- Rocker arm of a transport robot: it carries a drive wheel's gearbox at one end and a caster at the other, and swings ±2.3° on a pivot between them.
- Datum: floor under the wheel's axle; x toward the caster, z up.
- Gearbox: 80 mm pilot at x 0, z 80; four M8 at x ±50, 25 mm above and below the axle.
- Pivot hub: 36 mm outside, at x 240, z 80, welded in.
- Caster: swivel at x 430, under a welded pad at z 123 to 131. Its wheels sweep a radius of 98 mm at z 50, 78 mm at z 92 and 57 mm at their top, z 100, and its contact trails 40 mm.
- Link joint: M12 screw at x 0, z 148.
- Room above: z 127 from x 150 to 330, z 160 beyond. A second arm in the same plane stays above z 180 over the axle, and beyond x -77 at z 130.
- Loads: wheel 1.9 kN up, 60 mm outboard of the caster's swivel, and up to 1.1 kN along or across at the floor (friction 0.6); caster 2.1 kN up; link 1.8 kN down or up.
- 120 a year; floors have 10 mm humps.

The main loads act up and down, so a single 20 mm plate on edge can carry them. The wheel's offset twists it with 1.9 × 60 = 114 Nm, about 20 MPa. Sideways the tyre's grip adds at most 0.6 × 1.9 = 1.1 kN. At 180 mm from the axle, where the plate is 56 mm deep, this bends it flatwise with 198 Nm, or 53 MPa, and raises the twist to 202 Nm, or 34 MPa. With 33 MPa from the wheel's lift that makes about 104 MPa, no more than in the neck below. It is laser cut from S355. The hub and pad are welded on first; then the gearbox seat is bored and the threads are cut, so that weld distortion doesn't tilt the wheel.

The outline follows its neighbours. It is 75 mm deep at the pivot, then narrows to pass over the turning caster and under the floor above. That neck, about 28 mm deep, is the weakest section. With the caster trailing outward the lever is 135 mm: 2100 × 135 / 2700 = 105 MPa, under a third of the yield strength.

Round the gearbox the plate widens to a collar of 128 x 100 mm. This leaves 10 mm under the bore and 30 mm to the floor. An ear above it takes the link's screw in 20 mm of thread, and its top at z 166 stays 14 mm under the other arm.

CAD program (CadQuery, mm):

```python
"""Drive arm. y = 0 in the middle of the plate, in line with the caster's swivel; the wheel lies toward +y."""

import math
import cadquery as cq

plate_t = 8
tab_play = 0.2
caster_h = 123
wheel_d = 160
axle_z = wheel_d / 2
gearbox_d = 80
gearbox_screw = (50, 25)
pivot_x = 240
arm_t = 20
arm_h = 56
arm_swell = (60, 76)
arm_heel, arm_throat, arm_chin = 319, (334, 92), (372, 106)  # the lower edge passes round the swivelling caster
arm_nape, arm_crown, arm_tip = (337, 119), 150, (478, 138)  # the upper edge passes under the floor above
collar, collar_root = (64, 50), 100  # the drive arm, round the gearbox: half length, half height
eye_r = 18
hub_d = 36
link_z = 148
link_bearing = (12, 22, 10, 7, 18)


def four(x, y):
    return [(x, y), (-x, y), (-x, -y), (x, -y)]


def outline(points):
    """A closed wire in XZ through the corners (x, z) or (x, z, radius)."""
    corners = []
    for before, here, after in zip(points[-1:] + points[:-1], points, points[1:] + points[:1]):
        p, radius = cq.Vector(*here[:2]), here[2] if len(here) > 2 else 0
        a, b = (cq.Vector(*before[:2]) - p).normalized(), (cq.Vector(*after[:2]) - p).normalized()
        half = a.getAngle(b) / 2
        reach = radius / math.tan(half)
        middle = p + (a + b).normalized() * (radius / math.sin(half) - radius)
        corners.append((p + a * reach, middle, p + b * reach, radius))

    here = corners[0][0]
    wire = cq.Workplane("XZ").moveTo(here.x, here.y)
    for start, middle, end, radius in corners:
        if (start - here).Length > 1e-6:
            wire = wire.lineTo(start.x, start.y)
        if radius:
            wire = wire.threePointArc((middle.x, middle.y), (end.x, end.y))
        here = end
    return wire.close()


arm_low, arm_high = axle_z - arm_h / 2, axle_z + arm_h / 2
caster_end = [(pivot_x - arm_swell[0], arm_low, 60), (pivot_x, axle_z - arm_swell[1] / 2, 60), (arm_heel, arm_low, 12), (*arm_throat, 20), (*arm_chin, 10),
              (arm_chin[0], caster_h + plate_t), (arm_tip[0], caster_h + plate_t), (*arm_tip, 3), (arm_nape[0], arm_crown, 10), (*arm_nape, 14),
              (pivot_x, axle_z + arm_swell[1] / 2, 60), (pivot_x - arm_swell[0], arm_high, 60)]
gearbox_holes, hub_hole = four(*gearbox_screw), hub_d + 2 * tab_play


def make_drive_blank():
    x, low, high, eye = collar[0], axle_z - collar[1], axle_z + collar[1], link_z + eye_r
    return outline([(-x, low, 12), (x, low, 20), (collar_root, arm_low, 30), *caster_end, (collar_root, arm_high, 30), (x, high, 20),
                    (eye_r, high, 10), (eye_r, eye, eye_r), (-eye_r, eye, eye_r), (-eye_r, high, 10), (-x, high, 12)]).extrude(arm_t / 2, both=True)


part = (
    make_drive_blank()
    .faces("<Y").workplane(origin=(0, 0, 0))
    .pushPoints([(pivot_x, axle_z)]).hole(hub_hole)
    .pushPoints([(0, axle_z)]).hole(gearbox_d)  # H7, for the gearbox's pilot
    .pushPoints([(x, axle_z + z) for x, z in gearbox_holes]).hole(8)
    .pushPoints([(0, link_z)]).hole(link_bearing[0])
)

# lead-in for the gearbox
result = (
    part.faces("<Y")
    .edges(cq.selectors.NearestToPointSelector((0, -arm_t / 2, axle_z)))
    .chamfer(0.5)
)
```
